A small drawing robot stands unclamped on a table, and this plate holds its foot and ties it to a separate front plate, 200 mm wide and 10 mm thick, that carries the card holder from 181 mm ahead of the robot's axis and must not drift away. The foot is 142 × 134 mm with 11 mm corners, has four pads of 10 mm diameter that stand 1 mm proud at ±48 and ±45 mm from the axis, takes four M4 countersunk screws from below at ±61 and ±57.5 mm, and pulls on them with up to 3 N·m. A fan draws 6 m³/h through a 28 mm opening in the foot's underside, 40 mm behind the axis, and has to get its air although the plate lies flat on the table; 3,000 are needed a year.

The plate must locate the foot, hold the front plate and let the fan breathe. Flat work with pockets suits routing from 10 mm PVC sheet.

- **Foot:** a recess 6.5 mm deep with 0.3 mm of play all round leaves a 3.5 mm floor. Four 1 mm pockets take the pads, so the foot rests on the floor itself.
- **Screws:** 3 N·m over 115 mm is 26 N, shared by two screws. Countersinks from below keep the heads off the table.
- **Air:** a duct 72 mm wide and 4.5 mm high runs in from the rear edge. It is 1 mm higher than the floor is thick, so it breaks through under the fan without a separate hole. Air moves at about 5 m/s at the edge, and at 7 m/s under the foot, which leaves it 3.5 mm of height. The duct passes 3 mm inside the pad pockets.
- **Front joint:** a stepped tongue reaches 160 mm ahead of the axis. With its corners rounded, each step is still about 3 mm wider near its end than at its neck, so the plates can't pull apart.

The part in CadQuery (millimetres):

```python
"""Rear plate."""

import cadquery as cq

LIFT = 2  # the arm's heights count from this far above the table
PLATE_X, PLATE_W, PLATE_T, PLATE_R = (-92, 387), 200, 10, 20
SEAM_R = 6
SEAM = [(108, 72), (134, 75), (130, 52), (160, 55)]  # jigsaw joint, from the edge inward
AIR_DUCT = (-23, 72, 4.5)  # under the plate, from its rear edge to the fan: end, width, height
FOOT = (142, 134, 11)
FOOT_Z = (1.5, 8)
FOOT_HOLES = [(x, y) for x in (-61, 61) for y in (-57.5, 57.5)]
PADS, PAD = [(x, y) for x in (-48, 48) for y in (-45, 45)], (10, 1)


def both_sides(corners):
    """Half an outline and its mirror image in the x axis."""
    return [*corners, *[(x, -y) for x, y in corners[::-1]]]


def rounded_block(w, h, r, z0, z1, at=(0, 0)):
    """A block from z0 up to z1 with rounded upright edges."""
    return (
        cq.Workplane("XY", origin=(*at, z0))
        .rect(w, h)
        .extrude(z1 - z0)
        .edges("|Z")
        .fillet(r)
    )


REAR_PLATE = both_sides([(PLATE_X[0], PLATE_W / 2), (SEAM[0][0], PLATE_W / 2), *SEAM])
FOOT_RECESS, RECESS_Z = (FOOT[0] + 0.6, FOOT[1] + 0.6, FOOT[2] + 0.3), FOOT_Z[0] + LIFT
PAD_RECESS = PAD[0] + 2
DUCT_X = (PLATE_X[0] - 9, AIR_DUCT[0])
DUCT, DUCT_AT = (DUCT_X[1] - DUCT_X[0], AIR_DUCT[1], 8), (sum(DUCT_X) / 2, 0)

# plate, from its rounded end to the jigsaw seam
plate = (
    cq.Workplane("XY")
    .polyline(REAR_PLATE)
    .close()
    .extrude(PLATE_T)
    .edges("|Z and <X")
    .fillet(PLATE_R)
)
plate = (
    plate.edges("|Z")
    .edges(cq.selectors.BoxSelector((100, -80, -1), (170, 80, PLATE_T + 1)))
    .fillet(SEAM_R)
)

# recesses for the foot and its pads, and the air duct underneath
pads = (
    cq.Workplane("XY", origin=(0, 0, RECESS_Z))
    .pushPoints(PADS)
    .circle(PAD_RECESS / 2)
    .extrude(-PAD[1])
)
plate = (
    plate.cut(rounded_block(*FOOT_RECESS, RECESS_Z, PLATE_T))
    .cut(pads)
    .cut(rounded_block(*DUCT, 0, AIR_DUCT[2], at=DUCT_AT))
)

# for ISO 10642 M4, countersunk from below
result = (
    plate.faces("<Z")
    .workplane(origin=(0, 0, 0))
    .pushPoints(FOOT_HOLES)
    .cskHole(4.5, 9, 90)
)
```
